A support vest carries its load to the hip through a ball socket on the outside of a padded belt. This part lies inside the pad and takes the socket's two screws.

- Datum: the midpoint between the screws, on the face toward the socket.
- Two M4 screws at 14 mm to each side. They reach 2.7 mm past that face.
- Round each screw a 7.5 mm spigot of the socket bears on the face.
- Two 2.5 mm rivets at 4.5 mm to each side, on the same line, hold the part to a 1 mm plastic sheet.
- A sewn strap begins 9 mm above the screw line.
- Behind the part are 8 mm of foam and then the wearer's hip.
- Load: 60 N downward, 16 mm in front of the face.
- Sweat and outdoor damp.
- 800 a year.

The screws need metal to bite on, in a place where the wearer must not feel it. The load tips the socket with 60 x 16 = 0.96 N m. Over roughly 16 mm of socket below the screws, that is 30 N a screw, so thread length matters more than strength.

I take stainless 304, which stands sweat, 2.5 mm thick. The M4 thread gets three and a half turns, and the screw ends only 0.2 mm proud toward the foam.

The outline is 39 x 12 mm. It leaves 3.5 mm of metal beyond each thread at the ends and 4 mm at the sides, supports the whole spigot, and stays 3 mm below the strap. Corners of 5 mm radius keep it from cutting into the foam.

The plate is laser-cut. The two M4 threads and the two 2.6 mm rivet holes are then drilled in one jig, so that they line up with the socket.

The model, in CadQuery:

```python
"""Backing plate. x points up, and z from the face toward the socket to the hip. The datum between the screws is at (5, 0, 0)."""

import cadquery as cq

SOCKET_SCREWS = [(5, -14), (5, 14)]
BACKING = (39, 12, 2.5)  # the whole foam lies between it and the hip
BACKING_RIVETS = [(SOCKET_SCREWS[0][0], y) for y in (-4.5, 4.5)]
BACKING_RIVET_HOLE = 2.6


plate = (
    cq.Workplane("XY")
    .center(SOCKET_SCREWS[0][0], 0)
    .rect(BACKING[1], BACKING[0])
    .extrude(BACKING[2])
    .edges("|Z")
    .fillet(5)
)
screw_holes = cq.Workplane("XY").pushPoints(SOCKET_SCREWS).circle(4 / 2).extrude(BACKING[2])
rivet_holes = cq.Workplane("XY").pushPoints(BACKING_RIVETS).circle(BACKING_RIVET_HOLE / 2).extrude(BACKING[2])

result = plate.cut(screw_holes).cut(rivet_holes)
```
